The shaft carries a valve's position from the actuator up into a sealed switch box, where it turns two switch cams and an indicator.

Heights are from the underside of the box.
- Actuator shaft: top at −15 mm, with a slot 4 mm wide and 4 mm deep.
- Box: bore 12 mm from 0 to 25 mm, bronze bush in its upper 10 mm; IP67 from below.
- Cams: on two acetal collars with eyes 9.56 mm across flats, held between 26.2 and 48.4 mm with a spring pushing them apart; they must not turn on the shaft.
- Indicator spindle: a fork with a 9.7 mm gap, reaching down to 64 mm with its floor at 76.5 mm; it drops on blind as the cover is fitted.
- Clips: for 9 mm grooves, 1.1 mm thick.
- Turns 90° and 5° beyond each end. The switches trip 3 to 6° before the ends, so slack must stay around half a degree either way.

Torque is tiny; corrosion, sealing and slack decide the part. It is turned from 303 and ground to 11.95 mm, for the bush and the seal.

At the foot a tang 3.9 mm thick enters the actuator's slot by 3 mm, with 1 mm left below it. Over its 11 mm length the 0.1 mm of play is about half a degree either way.

An O-ring groove 8.8 mm in diameter, 4 mm up, seals in the box's bore with 20% squeeze on a 2 mm ring. One clip groove below the box and one above the bush hold the shaft in place; a third, at 48.2 mm, stops the upper collar.

From 26.2 mm to the top, two flats drive everything else: first the collars, then the fork. One milling set-up makes them, in two widths. For the fork they are 9.5 mm apart, with 0.1 mm a side. At that width the collars would have 0.03 mm a side, which on flats 7.2 mm wide is another half degree either way; with the tang's, they would lag the actuator by 1°, twice what is allowed. So up to the top clip's groove the flats are 9.6 mm apart, a light press of 0.04 mm in the collars' eyes, which leaves them only the tang's half degree. The collars slip freely down to that groove, whose lower edge must be broken by 0.1 mm so that it doesn't shave them; the model draws it sharp. The top ends at 75 mm, short of the fork's floor, with a 3 mm long taper that finds the fork blind.

The model, in CadQuery:

```python
"""Box shaft."""

import cadquery as cq

PIPE_Z, NECK_H = 108, 168
HALF_H = 66
BASE_Z = PIPE_Z + NECK_H
AXIS_Z, TOP_Z = BASE_Z + HALF_H, BASE_Z + 2 * HALF_H
PINION_TOP = HALF_H + 20
SLOT_W = 4
BOX_Z = TOP_Z + 35
SHAFT_D, SHAFT_BOSS, SHAFT_TOP, SHAFT_AF, SHAFT_SEAL_Z, CLIP_T = 12, 25, 75, 9.5, 4, 1.1
COLLAR_AF = 9.6  # a light press in the cam collars' eyes of 9.56
POST_Z = 27
SWITCH_T = 10.3


def groove(floor, z, width):
    return cq.Workplane("XY", origin=(0, 0, z)).circle(SHAFT_D).circle(floor).extrude(width)


def flats(across, z, height):
    x = (across + SHAFT_D) / 2
    return (
        cq.Workplane("XY", origin=(0, 0, z))
        .pushPoints([(x, 0), (-x, 0)])
        .rect(SHAFT_D, 2 * SHAFT_D)
        .extrude(height)
    )


SHAFT_R, SHAFT_FOOT = SHAFT_D / 2 - 0.025, AXIS_Z + PINION_TOP - SLOT_W + 1 - BOX_Z
COLLAR_Z, SWITCHES_Z = SHAFT_BOSS + 0.1 + CLIP_T, POST_Z + SWITCH_T
TOP_CLIP_Z = 2 * SWITCHES_Z - COLLAR_Z
SHAFT_GROOVES = [(4.5, -1.4, 1.3), (4.4, SHAFT_SEAL_Z, 2.65), (4.5, COLLAR_Z - CLIP_T, 1.3), (4.5, TOP_CLIP_Z - 0.2, 1.3)]

shaft = (
    cq.Workplane("XZ")
    .polyline([
        (0, SHAFT_FOOT),
        (SHAFT_R - 0.5, SHAFT_FOOT),
        (SHAFT_R, SHAFT_FOOT + 1),
        (SHAFT_R, SHAFT_TOP - 3),
        (SHAFT_R - 2, SHAFT_TOP),
        (0, SHAFT_TOP),
    ])
    .close()
    .revolve(360, (0, 0), (0, 1))
)
for sizes in SHAFT_GROOVES:
    shaft = shaft.cut(groove(*sizes))
shaft = shaft.cut(flats(SLOT_W - 0.1, SHAFT_FOOT, SLOT_W))
# The flats change width within the top clip's groove
shaft = shaft.cut(flats(COLLAR_AF, COLLAR_Z, TOP_CLIP_Z - COLLAR_Z))
shaft = shaft.cut(flats(SHAFT_AF, TOP_CLIP_Z, SHAFT_TOP - TOP_CLIP_Z))

result = shaft
```
